Inside a gripper's aluminium head, a round magnet pack slides 20 mm to and fro in a pocket. Two bearing rings keep it from rubbing on the wall.

- Magnet pack: 23.4 mm diameter, nickel plated, with rounded ends.
- Pocket: 24 mm diameter, with two grooves 25.8 mm in diameter and 2.65 mm wide.
- Each ring has to enter through the 24 mm pocket and stay in its groove without other parts.
- Air must get past the ring while the pack is inside it.
- Side load: the moving parts weigh 0.7 N, plus the robot's accelerations.
- Five million cycles on one greasing, at 5 to 60 °C.
- 6,000 a year.

Acetal slides well on nickel with little grease and is springy enough to snap in. The ring is 2.5 mm wide and 1.15 mm thick. Resting against its groove it leaves a 23.5 mm bore, so the pack has 0.1 mm of play on the diameter. It stands 0.25 mm proud of the pocket wall, which keeps the magnets off the aluminium.

The slit does two jobs. To pass the pocket, the ring's 25.76 mm diameter must close to 24 mm, which takes up 1.76 x π = 5.5 mm of circumference; the slit is 6 mm wide. In place, it is also the path for the air.

The section is a plain rectangle, so the rings are turned from tube and slit afterwards. For 6,000 such simple parts a mould isn't needed.

CAD program (CadQuery, mm):

```python
"""Guide ring."""

import cadquery as cq

GUIDE_D, GUIDE_HOLE, GUIDE_W, GUIDE_SLIT = 25.76, 23.46, 2.5, 6  # closed up, a ring passes through the pocket
d = GUIDE_D
bore = GUIDE_HOLE
width = GUIDE_W
slit = GUIDE_SLIT

ring = cq.Workplane("XY").circle(d / 2).circle(bore / 2).extrude(width)
slot = cq.Workplane("XY").box(d, slit, width, centered=(False, True, False))

result = ring.cut(slot)
```
